Tile on a wet saw's rolling table is held square to the cut by a fence on the table's end, which should also serve as a ruler. The datum is the table's working surface at the blade's plane. The end face is flat and spans y = -196 to 160; between y = -145 and 115 it reaches down to z = -38. Four M6 holes lie at z = -18, at y = -104, -32, 38 and 102. The blade, 2 mm thick, passes through the fence and runs up to 7 mm below the surface. Pieces longer than the table must sometimes lie across the fence. Feeding takes up to 30 N by hand, in slurry. Make 3,000 a year.

The fence needs a flat face, slots and scale marks, all of which come straight from the die in A380 aluminium. With 2 degrees of draft no machining is needed.

It is 6 mm thick, 362 mm long and stands 17 mm above the table. Four upright slots, 7.2 mm wide, let it slide down 17 mm until its top is flush with the surface, so a long piece can lie across it. The middle part reaches down over the table's end face, and a 10 mm lip passes under the table with 0.5 mm of clearance.

A notch 10 mm wide goes down to z = -19 for the blade. It also takes the corner of a tile set for a diagonal cut.

Marks 0.5 mm deep, every quarter inch from the blade, face the user. Inch marks are the longest.

The part in FreeCAD (millimetres):

```python
"""Fence. Its working face lies on z = 0; x runs across the table."""

import math

import FreeCAD as App
import Part
from FreeCAD import Vector

TABLE_Y = -18
SKIRT_H = 38
SKIRT_Y = (-146, 116)
FENCE_T, FENCE_H, FENCE_L, FENCE_BOLTS, FENCE_BOLT_Z = 6, 17, 362, (-104, -32, 38, 102), -18
TAPER = math.tan(math.radians(2))


def outline(*corners, inset=0, z=0):
    """A polygon of right-angled corners (x, y, radius), counterclockwise."""
    points = [Vector(x, y, z) for x, y, r in corners]
    arcs = []
    for i, (x, y, r) in enumerate(corners):
        p = points[i]
        u = (p - points[i - 1]).normalize()
        v = (points[(i + 1) % len(points)] - p).normalize()
        center = p + (v - u) * r
        # outer corners shrink with the inset, inner corners grow
        r -= inset * u.cross(v).z
        arcs.append((center - v * r, center + (u - v) * (r / math.sqrt(2)), center + u * r))
    edges = []
    for i, arc in enumerate(arcs):
        edges.append(Part.LineSegment(arcs[i - 1][2], arc[0]).toShape())
        edges.append(Part.Arc(*arc).toShape())
    return Part.Wire(edges)


def rectangle(x0, y0, x1, y1, z):
    """A closed rectangle at height z."""
    return Part.makePolygon(
        [Vector(x0, y0, z), Vector(x1, y0, z), Vector(x1, y1, z), Vector(x0, y1, z), Vector(x0, y0, z)]
    )


def slot(x, y, length, r, z):
    """A slot along y, with length between the centers of its ends."""
    y0, y1 = y - length / 2, y + length / 2
    return Part.Wire([
        Part.LineSegment(Vector(x + r, y0, z), Vector(x + r, y1, z)).toShape(),
        Part.Arc(Vector(x + r, y1, z), Vector(x, y1 + r, z), Vector(x - r, y1, z)).toShape(),
        Part.LineSegment(Vector(x - r, y1, z), Vector(x - r, y0, z)).toShape(),
        Part.Arc(Vector(x - r, y0, z), Vector(x, y0 - r, z), Vector(x + r, y0, z)).toShape(),
    ])


x0, x1, low, inch = TABLE_Y - FENCE_L / 2, TABLE_Y + FENCE_L / 2, -SKIRT_H - 3.5, 25.4
a, b = SKIRT_Y[0] + 2, SKIRT_Y[1] - 2

profile = (
    (x0, -8, 3), (a, -8, 3), (a, low, 4), (b, low, 4), (b, -8, 3), (x1, -8, 3), (x1, FENCE_H, 5),
    (5, FENCE_H, 3), (5, -19, 4), (-5, -19, 4), (-5, FENCE_H, 3), (x0, FENCE_H, 5),
)
fence = Part.makeLoft(
    [outline(*profile), outline(*profile, inset=FENCE_T * TAPER, z=FENCE_T)], True, True
)

# lip under the table
d = 10 * TAPER
lip = Part.makeLoft(
    [
        rectangle(a + 5 + d, low + d, b - 5 - d, low + 3 - d, -10),
        rectangle(a + 5, low, b - 5, low + 3, 0),
    ],
    True,
    True,
)

slots = [
    Part.makeLoft(
        [
            slot(y, FENCE_BOLT_Z + 8, 18, 7.2 / 2 - FENCE_T * TAPER, 0),
            slot(y, FENCE_BOLT_Z + 8, 18, 7.2 / 2, FENCE_T),
        ],
        True,
        True,
    )
    for y in FENCE_BOLTS
]

# a tick every quarter inch from the blade
ticks = []
for k in range(int((x0 + 6) / inch * 4), int((x1 - 6) / inch * 4) + 1):
    if abs(k) > 1:
        length = (11, 5, 8, 5)[k % 4]
        corner = Vector(k * inch / 4 - 1.5 / 2, FENCE_H - length, FENCE_T - 0.5)
        ticks.append(Part.makeBox(1.5, length, 0.5, corner))

result = fence.fuse(lip).removeSplitter().cut(slots).cut(ticks).removeSplitter()
Part.show(result)
```
